A bag gripper hangs on two parallel rails, 200 mm apart, and its finger rows are moved along them whenever the bag width changes. Measured from a rail's middle, each row's carriage is clamped from below by M8 screws, centred anywhere from 175 to 275 mm out, and is 144 mm long. Its guide runs along the rail's outer side, 22.7 mm from the centre line. Cylinder anchors, 130 mm long, clamp on top in the same way, centred from 304 mm out at the narrowest setting to 204 mm at the widest, and M8 hanging screws pass vertically at ±78 mm. End plates fasten with one M8 on the centre line. Each rail end carries up to 45 kg. Allow 850 mm of length; 200 rails a year, for dusty halls.

Rows that clamp at any width call for a continuous slot, not a line of holes. Standard 45 × 45 mm aluminium profile with 10 mm slots takes M8 nuts on all four sides. It only has to be sawn, drilled and tapped, and its side runs 0.2 mm from the guide.

A carriage at its widest setting reaches 275 + 72 = 347 mm from the middle. An anchor at the narrowest setting reaches further, 304 + 65 = 369 mm. At 760 mm long, the rail leaves 11 mm beyond the anchor.

With 45 kg at 275 mm, the bending moment at the hanging screw is 441 N × 197 mm = 87 N·m. The section modulus is about 10,000 mm³, so the stress is about 9 MPa. That leaves plenty for swinging loads and knocks.

The 9 mm cross holes run down the middle of the slots, so they do not cut the lips. The profile's centre hole is tapped M8, 18 mm deep, at each end.

The part in FreeCAD (millimetres):

```python
"""Gripper rail. It lies along Z, with its middle at the origin; Y is up."""

import math
import FreeCAD as App
import Part
from FreeCAD import Vector

CLEAR = {3: 3.4, 4: 4.5, 5: 5.5, 6: 6.6, 8: 9, 10: 11, 12: 13.5, 16: 17.5, 20: 22}
HANGERS = 78  # from the rail's middle to each of its two hanging screws
RAIL_W = 45
RAIL_L = 760
RAIL_LIP = 4.5
RAIL_PORT = 6.8
RAIL_THREAD = 18


def fourfold(*points):
    """The corners (x, y, radius) of one quarter, and the same in the other three."""
    return [(c * x - s * y, s * x + c * y, r) for c, s in ((1, 0), (0, 1), (-1, 0), (0, -1)) for x, y, r in points]


def outline(*points):
    """A face, drawn anticlockwise. (x, y, r) is a rounded corner."""
    spots = [Vector(x, y, 0) for x, y, r in points]
    ends, edges = [], []
    for k, p in enumerate(spots):
        size = points[k][2]
        before = (p - spots[k - 1]).normalize()
        after = (spots[(k + 1) % len(spots)] - p).normalize()
        half = before.getAngle(after) / 2
        back = size * math.tan(half)
        inward = (after - before).normalize()
        middle = p + inward * (size / math.cos(half) - size)
        ends.append((p - before * back, middle, p + after * back))
    for k, (a, middle, b) in enumerate(ends):
        edges.append(Part.Arc(a, middle, b).toShape())
        edges.append(Part.LineSegment(b, ends[(k + 1) % len(ends)][0]).toShape())
    return Part.Face(Part.Wire(edges))


def drilled(shape, diameter, depth, at, way):
    """Feature: a plain hole from at, along way."""
    return shape.cut(Part.makeCylinder(diameter / 2, depth, at, way))


def rail_section():
    """The corners of a profile 45 x 45, slot 10."""
    out, lip = RAIL_W / 2, RAIL_W / 2 - RAIL_LIP
    return fourfold((out, -out, 3), (out, -5, 0.6), (lip, -5, 0.6), (lip, -10, 0.6), (13.5, -10, 1), (9, -5.5, 1), (9, 5.5, 1), (13.5, 10, 1), (lip, 10, 0.6), (lip, 5, 0.6), (out, 5, 0.6))


rail = outline(*rail_section()).extrude(Vector(0, 0, RAIL_L))
rail.translate(Vector(0, 0, -RAIL_L / 2))

rail = drilled(rail, RAIL_PORT, RAIL_L, Vector(0, 0, -RAIL_L / 2), Vector(0, 0, 1))
for s in (1, -1):
    rail = drilled(rail, 8, RAIL_THREAD, Vector(0, 0, s * RAIL_L / 2), Vector(0, 0, -s))
for s in (-1, 1):
    rail = drilled(rail, CLEAR[8], RAIL_W, Vector(0, RAIL_W / 2, s * HANGERS), Vector(0, -1, 0))

result = rail
Part.show(result)
```
